Floor of a saw's wet chamber. It catches about 4 L/min of pure water with silicon slurry. Datum: x from the middle, y forward from the rear wall's dry face, z from the rim.

- Welded between end plates at x ±379.5; an upper rear wall stands on the rim.
- A coaming, 679 x 194 outside, x -337 to 342, centred at y 170, is welded through the floor from z -100. Bellows over it need the floor below z -75.
- Drain tube, 32 outside: x -305, y 292.
- Exhaust tube, 60 bore, on the rear wall: x -100, z -45.
- A gutter behind the wall, its floor at z -8.5, empties inward between x -30 and 110.
- A cover track rests at z 0, y 367 to 403.5, on M4 screws at x ±110 and ±330, y 385.5. Drips from it must not run out at the front.
- 120 a year.

Slurry and pure water rule out painted steel, so this is 1.5 mm 304 sheet, laser cut, bent, welded to its neighbours and passivated.

The floor falls 0.75 degrees toward the drain's end, 9.9 mm over the length. Two degrees would raise the far end by 26.5 mm and into the bellows' space. The drain sits 74.5 mm in from the end plate, so a film of up to about 0.8 mm stays beyond it.

At the front the sheet rises to a level ledge that carries the track, then turns up 18 mm so that drips run back into the trough. The ends stay open because the end plates close them. The track's four screw holes pierce the ledge outside the trough, and left open they would let water that creeps under the track drip out there, at the front. So each screw has a sealing washer between its head and the ledge.

Three 20 x 5 mm slots just above the gutter's floor let it empty into the chamber. The coaming's opening, the 32.2 mm drain hole and the 60 mm exhaust hole are cut to their neighbours. The opening is 679.4 x 194.4 mm, 0.2 mm clear on each side: at the coaming's own 679 x 194 mm, without play, the coaming could jam in it.

The model, in OpenSCAD:

```openscad
// Tray. The sizes below count y rearward from the cabinet's front and z up from the ground.
// The last lines shift the origin to the brief's x 0, y 170, z -100; y still runs rearward.

$fn = 96;

WIDTH = 810;
DEPTH = 960;
SIDE = WIDTH / 2;
SHEET = 1.5;
THICK_SHEET = 2;
DECK_Z = 800;
CHEEK_W = 24;
EXHAUST_D = 63;
DRAIN_D = 32;
WALL_Y = 420;  // dry face of the wet chamber's rear wall
X_TRAVEL = 345;
CHUCK_X = 175;
CHUCK_Y = 250;
CHAMBER_X = SIDE - CHEEK_W - SHEET;
TRAY_Y = 84;
TRAY_RIM = 900;
TRAY_FALL = 0.75;
UPSTAND_Y = 13.5;
UPSTAND_Z = 918;
GUTTER_Z = 890;
GUTTER_WEEPS = [-20, 40, 100];
SLOT_V = 95;
COAMING_PLAY = 0.2;  // on each side, so that the coaming drops in
BELLOWS_Z = 825;
BELLOWS_SHUT = 65;
HOOD_X = 100;
SLOT_X0 = CHUCK_X - HOOD_X - BELLOWS_SHUT - X_TRAVEL;
SLOT_X1 = CHUCK_X + HOOD_X + BELLOWS_SHUT;
SUMP_X = -305;
SUMP_Y = 128;
MIST_X = -100;
MIST_Z = 855;
COVER_T = 5;
OUTER_COVER_Y = 22;
INNER_COVER_Y = 42;
KEEPER_Y = (OUTER_COVER_Y + COVER_T + INNER_COVER_Y) / 2;
TRACK_BOLTS_X = [-330, -110, 110, 330];
M4_CLEAR = 4.5;

waist = (DECK_Z + TRAY_RIM) / 2;
eps = 1;

function unit(v) = v / norm(v);
function left(v) = [-v.y, v.x];

// One face of a sheet with right-angled bends, at a distance off to the left of the line.
function skin(line, off, t, r) =
    let (n = len(line),
         first = left(unit(line[1] - line[0])),
         last = left(unit(line[n - 1] - line[n - 2])))
    concat(
        [line[0] + first * off],
        [for (k = [1 : n - 2])
            let (a = unit(line[k] - line[k - 1]),
                 b = unit(line[k + 1] - line[k]),
                 c = cross(a, b) > 0 ? r + t : -r,
                 centre = line[k] + (left(a) + left(b)) * c,
                 steps = ceil($fn / 4))
            for (i = [0 : steps])
                let (u = 90 * i / steps)
                centre + (left(a) * cos(u) + left(b) * sin(u)) * (off - c)],
        [line[n - 1] + last * off]
    );

// The section of a bent sheet: the metal lies left of the line, r is the inside radius.
module strip(line, t, r) {
    near = skin(line, 0, t, r);
    far = skin(line, t, t, r);
    polygon(concat(near, [for (i = [len(far) - 1 : -1 : 0]) far[i]]));
}

// A sheet whose bends all run along x.
module bent(xs, line, t = SHEET, r = SHEET) {
    translate([xs[0], 0, 0])
        rotate([90, 0, 90])
            linear_extrude(xs[1] - xs[0])
                strip(line, t, r);
}

module block(xs, ys, zs) {
    translate([xs[0], ys[0], zs[0]])
        cube([xs[1] - xs[0], ys[1] - ys[0], zs[1] - zs[0]]);
}

module trough() {
    difference() {
        bent([-SHEET, WIDTH], [[TRAY_Y, 60], [TRAY_Y, 0], [WALL_Y, 0], [WALL_Y, 60]]);
        translate([(SUMP_X + CHAMBER_X) / cos(TRAY_FALL), SUMP_Y, 0])
            cylinder(d = DRAIN_D + 0.2, h = 4 * SHEET, center = true);
    }
}

module sheet() {
    chamber = [-CHAMBER_X, CHAMBER_X];
    difference() {
        union() {
            intersection() {
                translate([-CHAMBER_X, 0, DECK_Z])
                    rotate([0, -TRAY_FALL, 0])
                        trough();
                block(chamber, [0, DEPTH], [DECK_Z - SHEET, waist + eps]);
            }
            bent(chamber, [[UPSTAND_Y, UPSTAND_Z], [UPSTAND_Y, TRAY_RIM - SHEET],
                           [TRAY_Y, TRAY_RIM - SHEET], [TRAY_Y, waist]]);
            block(chamber, [WALL_Y - SHEET, WALL_Y], [waist, TRAY_RIM]);
        }

        block([SLOT_X0 - THICK_SHEET - COAMING_PLAY, SLOT_X1 + THICK_SHEET + COAMING_PLAY],
              [CHUCK_Y - SLOT_V - THICK_SHEET - COAMING_PLAY, CHUCK_Y + SLOT_V + THICK_SHEET + COAMING_PLAY],
              [DECK_Z - SHEET, BELLOWS_Z]);

        translate([MIST_X, WALL_Y, MIST_Z])
            rotate([90, 0, 0])
                cylinder(d = EXHAUST_D - 3, h = 6, center = true);

        // the gutter drains through these
        for (x = GUTTER_WEEPS)
            translate([x, WALL_Y, GUTTER_Z + SHEET + 5 / 2])
                rotate([90, 0, 0])
                    linear_extrude(6, center = true)
                        offset(r = 1.5) offset(delta = -1.5)
                            square([20, 5], center = true);

        // the track's screws; a sealing washer under each head closes its hole
        for (x = TRACK_BOLTS_X)
            translate([x, KEEPER_Y, TRAY_RIM - SHEET - eps])
                cylinder(d = M4_CLEAR, h = SHEET + 2 * eps);
    }
}

translate([0, -CHUCK_Y, -DECK_Z])
    sheet();
```
